Please design the support for a rotary air table whose axis lies horizontal.

Datum: on the deck, below the axis, in the plane of the unit's back face; x forward along the axis, y across, z up. The axis is at z 43.4. The back face covers y ±50 and z 15.4 to 71.4, and has two M5 threads, 14 mm deep, at y ±30 on the axis' height. The deck is 10 mm laminate and can be drilled anywhere below you and reached from underneath. Behind the unit, x is free. A coil pot stands at y 53 and air fittings at y -59.

The unit with its arm weighs 0.7 kg, its centre 30 mm in front of the back face. It stops with up to 1.25 N m about its axis. The arm passes 0.2 mm over a moving plate, so the support must be stiff and return to its place within 0.1 mm after removal. Five a year.

With 0.2 mm under the arm, stiffness decides, not strength. An L of plate would bend at its corner. A solid block of 38 x 100 x 71.4 mm doesn't, and in aluminium it weighs only 0.73 kg. For five a year it is also the least work: saw, face and drill.

Its length matches the unit's back and fits between pot and fittings. Two 5.5 mm holes run through the 38 mm, so M5 x 50 screws enter the unit by 12 mm. Two M6 threads, 18 mm deep, take screws from under the deck. The unit's overhang pulls on them with only 0.7 x 9.81 x 30/19 = 11 N.

Screws alone would leave play. Two reamed holes in the foot, 3.97 mm and 80 mm apart, hold 4 mm dowels that find the block's place again.

The model, in build123d:

```python
"""Swing bracket, from the middle of its foot, which lies 19 mm behind the brief's datum."""

from build123d import *

PX = (1, 0, 0)
UP = (0, 0, 1)
CUT = Mode.SUBTRACT
STANDING = (Align.CENTER, Align.CENTER, Align.MIN)
PITCH = {3: 0.5, 4: 0.7, 5: 0.8, 6: 1, 8: 1.25, 12: 1.5}  # M12 is a fine thread
CLEARANCE = {3: 3.4, 4: 4.5, 5: 5.5, 6: 6.6, 8: 9}
DOWEL_SEAT = 3.97
DOWEL_DEPTH = 5
FOOT_H = 10
BASE_T = 10
POST_H = 105
DECK_T = 10
BASE_Z = FOOT_H + BASE_T
UNDER_Z = BASE_Z + POST_H
DECK_Z = UNDER_Z + DECK_T
LANE_Y = 281
TABLE_W = 142
TABLE_T = 10
SPACER_H = 15
GROOVE = 1
TABLE_Z, ROW_Y = DECK_Z + SPACER_H + TABLE_T, TABLE_W / 2
HUB = 38
ARM_R = (LANE_Y - ROW_Y) / 2
ARM_Z = TABLE_Z - GROOVE + 0.4  # the two adjusting screws in the rotary table's end at y -50 set this, and the 0.2 over the moving plate at the other end of the swing
SWING = Vector(250, ROW_Y + ARM_R, ARM_Z + HUB / 2)  # middle of the rotary table's face
ROTARY_L = 100
ROTARY_H = 56
ROTARY_SCREWS = (-30, 30)
BRACKET_T, BRACKET_SCREWS = 38, (-15, 15)
BRACKET_DOWELS = [(0, -40), (0, 40)]


def seat(at, out=UP, x=None):
    """The place at a point whose z points along out."""
    return Plane(origin=at, x_dir=x, z_dir=out).location


def level(points, z, origin=(0, 0, 0)):
    return [Vector(x, y, z) + origin for x, y in points]


def pegs(points, way, d, length, mode=Mode.ADD):
    with Locations(*[seat(p, way) for p in points]):
        Cylinder(d / 2, length, align=STANDING, mode=mode)


def drilled(points, way, d, depth):
    pegs(points, way, d, depth, CUT)


def tapped(points, way, d, depth):
    """Blind threads; the core hole runs three pitches further."""
    drilled(points, way, d, depth)
    drilled(points, way, round(d - PITCH[d] + 0.01, 1), depth + 3 * PITCH[d])


axis = SWING.Z - DECK_Z
with BuildPart() as p:
    Box(BRACKET_T, ROTARY_L, axis + ROTARY_H / 2, align=STANDING)
    drilled([(-BRACKET_T / 2, y, axis) for y in ROTARY_SCREWS], PX, CLEARANCE[5], BRACKET_T)
    tapped([(0, y, 0) for y in BRACKET_SCREWS], UP, 6, 18)
    drilled(level(BRACKET_DOWELS, 0), UP, DOWEL_SEAT, DOWEL_DEPTH)

result = p.part
```
